- Joins two flat 2 mm panels from inside, at the right front corner of a robot's body: the leaning nose and the corner panel beside it.
- Datum: the line where their inner faces meet, drawn on 6 mm past the nose's top edge; s runs down it from that top end. Each 100 mm along it drops 92 mm, runs 33 mm back and 22 mm outward.
- The inside angle between the panels is 120.8°. Seen from inside, looking forward, the nose is on the left.
- M5 screws come in square through the panels, at (s, distance from the line):
  - nose: (19.4, 32.7) and (125.2, 26.5)
  - corner panel: (34.9, 25.9) and (125.4, 16.0)
- A lid shuts close above: stay at least 3 mm below the level of the datum's top end.
- Load: 0.9 kg of panels in 3 g jolts, 26 N.
- Damp. 20 a year.

Both panels are flat and the line between them is straight, so one strip with a single bend of 59.2° lies flat on both, although the corner leans two ways.

It is 2 mm 5052-H32. With 26 N over four screws, strength plays no part; the sheet has to be thick enough to grip press-in M5 nuts, which fill its four 6.4 mm holes. The screws can then be driven from outside, with no hand behind the nose.

The screws set the size. The nose leg is 48 mm wide and the other 38 mm, which leaves at least 12 mm from each hole's centre to the leg's free edge. Along the corner it runs from s = 7 to 138, again 12 mm past the outer holes.

Cut square to the leaning corner, the corner panel's leg would rise into the lid. The top is therefore trimmed level, nearly 4 mm below the datum's top end.

The model, in CadQuery:

```python
"""Nose angle right, drawn where it stands in the robot: x forward, y left, z up. The datum's top end, s = 0, is at (645.1, -253.7, 248.7)."""

import math
import cadquery as cq


def sin(degrees):
    return math.sin(math.radians(degrees))


def cos(degrees):
    return math.cos(math.radians(degrees))


SHEET = 2  # every inside bend radius is one thickness
CLINCH = {3: (4.2, 6.3, 1.5), 4: (5.4, 7.9, 2), 5: (6.4, 8.7, 2), 6: (8.7, 11, 4)}  # hole, body, height
HALF_W = 412
SHOULDER_X, FACET_ANGLE = 405, 33
NOSE_X, NOSE_Z, NOSE_LEAN = 647, 248, 20
FACET_SCREWS = [(250, 227), (223, 140)]
NOSE_SCREWS = [(226, -26), (255, -128)]
NOSE_ANGLE_FROM, NOSE_ANGLE_L, NOSE_ANGLE_LEGS, NOSE_ANGLE_TOP = 7, 131, (38, 48), 245
NOSE = cq.Plane((NOSE_X, 0, NOSE_Z), (0, 1, 0), (cos(NOSE_LEAN), 0, -sin(NOSE_LEAN)))
FACET = cq.Plane(
    (SHOULDER_X, -HALF_W, 0),
    (cos(FACET_ANGLE), sin(FACET_ANGLE), 0),
    (sin(FACET_ANGLE), -cos(FACET_ANGLE), 0),
)

facet, nose = FACET.origin - FACET.zDir * SHEET, NOSE.origin - NOSE.zDir * SHEET
down = NOSE.zDir.cross(FACET.zDir).normalized()
corner = nose + NOSE.xDir * ((facet - nose).dot(FACET.zDir) / NOSE.xDir.dot(FACET.zDir))
section = cq.Plane(corner + down * NOSE_ANGLE_FROM, down.cross(NOSE.zDir), down)
turn, (on_facet, on_nose) = math.degrees(NOSE.zDir.getAngle(FACET.zDir)), NOSE_ANGLE_LEGS
bend = 2 * SHEET * math.tan(math.radians(turn / 2))  # from the corner to where the bend starts


def on_leg(along, depth):
    """A point of the section on the facet's leg, at a depth into the metal."""
    return along * cos(turn) - depth * sin(turn), along * sin(turn) + depth * cos(turn)


angle = (
    cq.Workplane(section)
    .moveTo(-on_nose, 0)
    .lineTo(-bend, 0)
    .tangentArcPoint(on_leg(bend, 0), relative=False)
    .lineTo(*on_leg(on_facet, 0))
    .lineTo(*on_leg(on_facet, SHEET))
    .lineTo(*on_leg(bend, SHEET))
    .tangentArcPoint((-bend, SHEET), relative=False)
    .lineTo(-on_nose, SHEET)
    .close()
    .extrude(NOSE_ANGLE_L)
)

above = cq.Workplane("XY", origin=(corner.x, corner.y, NOSE_ANGLE_TOP)).rect(300, 300).extrude(100)
facet_holes = cq.Workplane(FACET).pushPoints(FACET_SCREWS).circle(CLINCH[5][0] / 2).extrude(-3 * SHEET)
nose_holes = (
    cq.Workplane(NOSE)
    .pushPoints([(-y, z) for y, z in NOSE_SCREWS])
    .circle(CLINCH[5][0] / 2)
    .extrude(-3 * SHEET)
)

result = angle.cut(above).cut(facet_holes).cut(nose_holes)
```
